The rod joins the piston of a small air damper to the link that drives it, inside a prosthetic knee. Heights are from the rod's lower face, with the piston at the top of its stroke.

- Piston: locates the rod in a 12 mm seat 1.8 mm deep. An M5 × 16 screw comes up through 3.5 mm of piston.
- Link: flat, turning on a 5 mm pin, 10 mm long, at height 58. Its bush is 3.6 mm wide and its eye has a radius of 5.2 mm. The pin must stay fixed in the rod.
- Guide: a bronze bush from height 19 to 38, with a bore of 11.97 mm once fitted, and a lip seal at its lower end.
- The rod moves down 30.6 mm, so the pin's end travels into the bush.
- Force up to 1.2 kN along the axis, at 20 bar.
- Light grease, some damp; 1,500 a year.

Since the pin's end of the rod runs into the guide, nothing may stand outside the rod's own diameter. The link therefore sits in a slot, and the 10 mm pin stays inside the round.

The slot is 3.8 mm wide, 0.1 mm clear on each side of the bush, and starts 6.2 mm below the pin to clear the 5.2 mm eye. The pin presses into a 4.97 mm hole. On the 6.2 mm of pin outside the slot, 1.2 kN gives about 40 MPa.

Aluminium 7075-T6 keeps the moving mass low, and a hard-anodised skin gives the seal and the bronze a wearing surface. The rod is ground to 11.91 mm so that the coat still leaves running play in the bush. Bar is turned to 63 mm length, tapped M5, slotted and ground all along. The screw engages 12.5 mm, two and a half diameters. A slim lead-in at the lower end spares the seal at assembly.

The model, in CadQuery:

```python
"""Piston rod, upright; its lower face, from which the brief counts heights, lies at z = 83."""

import math
import cadquery as cq

ROD_PIN = (0, 141)  # connecting link to piston rod
CHAMFER = 0.5
PISTON_LOW = 77
PISTON_SEAT_H = 2.5
ROD_D, ROD_PLAY, ROD_LOW, ROD_SCREW, ROD_SCREW_L = 12, 0.09, 83, 5, 16  # the play allows for the hard coat, and for the bush closing as it is pressed in
ROD_ABOVE_PIN, ROD_SLOT_BELOW, ROD_SLOT_W = 5, 6.2, 3.8
PIN_D = 5
PRESS = 0.03
PIN_SEAT = PIN_D - PRESS


def drilled(diameter, depth, point=140):
    """Half section of a drilled hole that runs from z = 0 up."""
    return [(0, 0), (diameter / 2, 0), (diameter / 2, depth), (0, depth + diameter / 2 / math.tan(math.radians(point / 2)))]


def turned(outline):
    """A solid of revolution about z from its half section (r, z)."""
    return cq.Workplane("XZ").polyline(outline).close().revolve(360, (0, 0), (0, 1))


ROD_TAP_DEPTH = PISTON_LOW + PISTON_SEAT_H + ROD_SCREW_L - ROD_LOW + 1.5
ROD_DRILL_D, ROD_DRILL_DEPTH = 4.2, ROD_TAP_DEPTH + 2.5
ROD_R, ROD_TOP = (ROD_D - ROD_PLAY) / 2, ROD_PIN[1] + ROD_ABOVE_PIN
ROD_OUTLINE = [(ROD_R - 0.5, ROD_LOW), (ROD_R, ROD_LOW + 1), (ROD_R, ROD_TOP - CHAMFER), (ROD_R - CHAMFER, ROD_TOP)]

slot = (
    cq.Workplane("XY", origin=(0, 0, ROD_PIN[1] - ROD_SLOT_BELOW))
    .box(20, ROD_SLOT_W, 20, centered=(True, True, False))
)
pin_hole = cq.Workplane("XZ").moveTo(*ROD_PIN).circle(PIN_SEAT / 2).extrude(ROD_D, both=True)

rod = (
    turned([(0, ROD_LOW), *ROD_OUTLINE, (0, ROD_TOP)])
    .cut(turned(drilled(ROD_SCREW, ROD_TAP_DEPTH)).translate((0, 0, ROD_LOW)))
    .cut(turned(drilled(ROD_DRILL_D, ROD_DRILL_DEPTH)).translate((0, 0, ROD_LOW)))
    .cut(slot)
    .cut(pin_hole)
)

result = rod
```
